If its amplifier fails, a scanner motor's rotor can swing hard against its end stop. A cushion is needed on each wall of the stop slot. Datum: the slot's floor, on the shaft's axis.

- Slot: 4.8 wide, 1.3 deep, open at both ends inside a bore of Ø10.7; a circuit board closes its top.
- Striker: a steel cross pin, Ø0.8 x 6, turning about the shaft's axis with its centre 0.65 above the floor.
- The pin must stop 20° either side of the slot's length, touching both cushions at once.
- Blow: 3.75 mN m acting over 40°, about 2.6 mJ in all.
- Around 80 °C at worst, beside a greased bearing.
- 12,000 a year, fitted by hand.

The cushion must soak up about 1.3 mJ, stand grease and warmth, and set the stop angle by its thickness. NBR of 70 Shore A suits that. A plain block needs no mould: it's cut to length from extruded strip.

At 20 degrees the pin's corner stands 3 sin 20 + 0.4 cos 20 = 1.4 mm from the slot's middle. The wall is at 2.4 mm, so the pad is 1 mm thick.

It is 1.2 mm high, which leaves 0.1 mm under the board, so the board can't squeeze it. The pin, 0.8 mm thick at mid height, strikes inside its edges.

The length is 8 mm. The pin touches about 2.7 mm from the middle, so 1.3 mm of rubber lies beyond the contact, and the ends still clear the round bore. The same pad fits both walls, either end first. Turned a quarter it would be 1.2 mm thick and stop the pin near 16 degrees, so the fitter has to check which way it lies.

The model, in build123d:

```python
"""Stop pad. Lines one wall of the stop slot, and takes the blow of a runaway rotor.

The origin is the middle of the pad's underside: on the slot's floor, but 1.9 mm to the side of the shaft's axis. x runs along the slot.
"""

from build123d import *

PAD_L, PAD_T, PAD_H = 8, 1, 1.2  # the pin meets these rubber pads at 20 degrees each way
ON_BASE = (Align.CENTER, Align.CENTER, Align.MIN)

with BuildPart() as pad:
    Box(PAD_L, PAD_T, PAD_H, align=ON_BASE)

result = pad.part
```
